The lid of a centrifuge is locked by a swinging catch, 3,000 a year, that turns on a 4.8 mm pivot. Seen from the front, with x to the right and y up from that pivot, a striker 4 mm thick comes down between x −2 and 2 and must push the catch aside; its eye, 4 mm from front to back, then spans y 16 to 25 with the lid pressed home, and a tug at the lid later pulls the eye's sill up with 150 N. To unlock, a solenoid pin rises 10 mm from y −6 at x 36 with 6 N, or, without power, a 4 mm rod is pushed in from the front at (0, −13.5); a 3 mm pin at (−14, −19) takes the return spring and works a switch, and spilt liquid may drip on the catch.

The catch has to hold 150 N, yet let go for a 6 N push. Its outline does nearly all of this, so I cut it by laser from 2 mm stainless 304, which fits the 4 mm eye with room and doesn't rust under drips.

The tooth's flat underside lies at y 16.6, 0.6 mm above the sill of the pressed lid, so it drops in freely. It reaches to x 1 and overlaps the striker by 3 mm. The pull acts at x −0.5, slightly to the left of the pivot, and so draws the tooth in. The shank is 6.3 mm wide and loaded 5.9 mm off its centre: 12 MPa of tension plus 66 MPa of bending make 78 MPa.

A 45 degree ramp on top lets the falling striker push the tooth aside. The arm runs to x 40, over the solenoid pin. The full 10 mm lift turns the hook by about 16 degrees and takes the tooth some 1.5 mm clear.

Below the pivot, a tab bent forward by 45 degrees turns the rod's push into the same swing.

CAD program (OpenSCAD, mm):

```openscad
/* Hook. */

$fn = 96;

HOOK_T = 2;
// the tooth clears the eye's sill by 0.6 when the lid is pressed home
TOOTH_Y = 16.6;
ARM_LOW = -6;
ARM_TOP = 2.5;
SWITCH_PIN = [-14, -19];
// the tab that a release rod wedges aside
CAM_ROOT = [-6, -17.5];
CAM_W = 13;
CAM_LEG = 12;
CAM_ANGLE = 45;
PIVOT_D = 5;
ARM_L = 40;
eps = 0.01;

// Points on an arc, both ends included.
function arc(centre, r, start, sweep) =
    let (n = ceil(abs(sweep) / 360 * $fn))
    [for (i = [0:n]) let (a = start + sweep * i / n) centre + r * [cos(a), sin(a)]];

// The arc that rounds corner p between its neighbours a and b.
function rounded(a, p, b, r) =
    let (
        u = (a - p) / norm(a - p),
        v = (b - p) / norm(b - p),
        half = acos(u * v) / 2,
        centre = p + (u + v) / norm(u + v) * r / sin(half),
        start = p + u * r / tan(half) - centre
    )
    arc(centre, r, atan2(start.y, start.x), sign(cross(v, u)) * (180 - 2 * half));

function xy(c) = [c[0], c[1]];

// A face through corners [x, y] or [x, y, radius].
module outline(corners) {
    n = len(corners);
    polygon([
        for (i = [0:n - 1])
            let (c = corners[i])
            each len(c) == 3
                ? rounded(xy(corners[(i + n - 1) % n]), xy(c), xy(corners[(i + 1) % n]), c[2])
                : [c]
    ]);
}

// A sheet that leaves x = 0 along +x and bends up, with an inside radius of one thickness.
module flange(width, t, angle, leg) {
    axis = [0, 2 * t];
    along = leg * [cos(angle), sin(angle)];
    radial = [sin(angle), -cos(angle)];
    rotate([90, 0, 0])
        linear_extrude(width, center = true)
            polygon(concat(
                [[-eps, 0]],
                arc(axis, 2 * t, -90, angle),
                [axis + 2 * t * radial + along, axis + t * radial + along],
                arc(axis, t, angle - 90, -angle),
                [[-eps, t]]
            ));
}

module hook_face() {
    x = CAM_ROOT.x;
    low = CAM_ROOT.y - CAM_W / 2;
    high = CAM_ROOT.y + CAM_W / 2;
    tooth = [
        [-3.2, 8, 2], [-3.2, TOOTH_Y, 0.5], [1, TOOTH_Y],
        [1, TOOTH_Y + 0.6], [-3.6, 21.8], [-9.5, 21.8, 3]
    ];
    tail = [
        [-9.5, 2, 6], [-18, -13, 5], [-18, low, 3], [x, low], [x, high],
        [x - 2, high, 0.9], [x - 2, high + 2, 0.9], [-2, high + 2, 2]
    ];
    arm = [
        [2, ARM_LOW, 3], [ARM_L, ARM_LOW, 1], [ARM_L, ARM_TOP, 3],
        [8, ARM_TOP, 3], [4, 6.5, 3]
    ];
    difference() {
        outline(concat(tooth, tail, arm));
        circle(d = PIVOT_D);
    }
}

module hook() {
    difference() {
        union() {
            linear_extrude(HOOK_T) hook_face();
            translate(CAM_ROOT) flange(CAM_W, HOOK_T, CAM_ANGLE, CAM_LEG);
        }
        translate([SWITCH_PIN.x, SWITCH_PIN.y, -eps])
            cylinder(r = 1.5, h = HOOK_T + 2 * eps);
    }
}

hook();
```
